An aluminium tube folds up to stop a robot's elbow in an emergency. Behind it lies the cast aluminium of the upper arm, which must not be dented. This part goes between them.

- It sits in the round end of a bay 14 mm wide and 14 mm deep.
- The tube is 8 mm outside with a 1.2 mm wall. Its axis runs 8 mm below the bay's mouth, and its end stands 3.5 mm from the furthest point of the round end.
- The tube's end must stay centred while it folds.
- The blow is up to 8 kN along the tube. The casting yields near 200 MPa.
- Another link passes 1 mm above the bay, so nothing may stand out of it.
- It is glued into the bay, and the tube onto it. The glue only keeps them from wandering: the bay's round end takes the blow.
- Two are needed in each arm, 400 a year.

On its own the tube would press 8 kN through a ring of 25.6 mm², which is over 300 MPa, and would dig into the casting. The anvil spreads that over its whole back: about 12.1 × 13.5 mm, or 49 MPa.

Its back is part of a cylinder of 13.96 mm, so it beds in the bay's round end. That makes it a turned part, from hardened and tempered 42CrMo4 bar, with a flat then milled to leave 3.5 mm at the thickest point. Steel keeps so thin a piece from bending round the tube's end.

A spigot 5.3 mm across and 1.5 mm long stands on the flat and enters the tube with 0.3 mm of play. It centres the tube, yet is short enough to leave nearly all its length free to fold. The anvil is 13.5 mm high and ends 0.5 mm below the bay's mouth. It is zinc plated.

The part in CadQuery (millimetres):

```python
"""Small anvil. z = 0 is the bay's mouth, and z runs down into the bay; x runs along the tube, from the middle of the bay's round end."""

import math
import cadquery as cq

PLAY = 0.04
SMALL_DOG = dict(depth=14, bay=14, anvil=3.5,
                 tube_d=8, tube_wall=1.2, tube_level=8)
DOG_PLAY = 0.5
ANVIL_SPIGOT = 1.5
TUBE_PLAY = 0.3


def anvil_face(dog):
    """Behind the middle of the anvil's round back."""
    return dog["anvil"] - dog["bay"] / 2


def crush_axis(dog):
    """On an anvil's face, along its tube."""
    return cq.Plane(origin=(anvil_face(dog), 0, dog["tube_level"]), xDir=(0, 0, 1), normal=(1, 0, 0))


def anvil_spigot(dog):
    return dog["tube_d"] - 2 * dog["tube_wall"] - TUBE_PLAY


dog = SMALL_DOG

back_r = (dog["bay"] - PLAY) / 2
face_x = anvil_face(dog)
half_width = math.sqrt(back_r**2 - face_x**2)

spigot = cq.Workplane(crush_axis(dog)).circle(anvil_spigot(dog) / 2).extrude(ANVIL_SPIGOT)

result = (
    cq.Workplane("XY", origin=(0, 0, DOG_PLAY))
    .moveTo(face_x, half_width)
    .threePointArc((-back_r, 0), (face_x, -half_width))
    .close()
    .extrude(dog["depth"] - DOG_PLAY)
    .union(spigot)
)
```
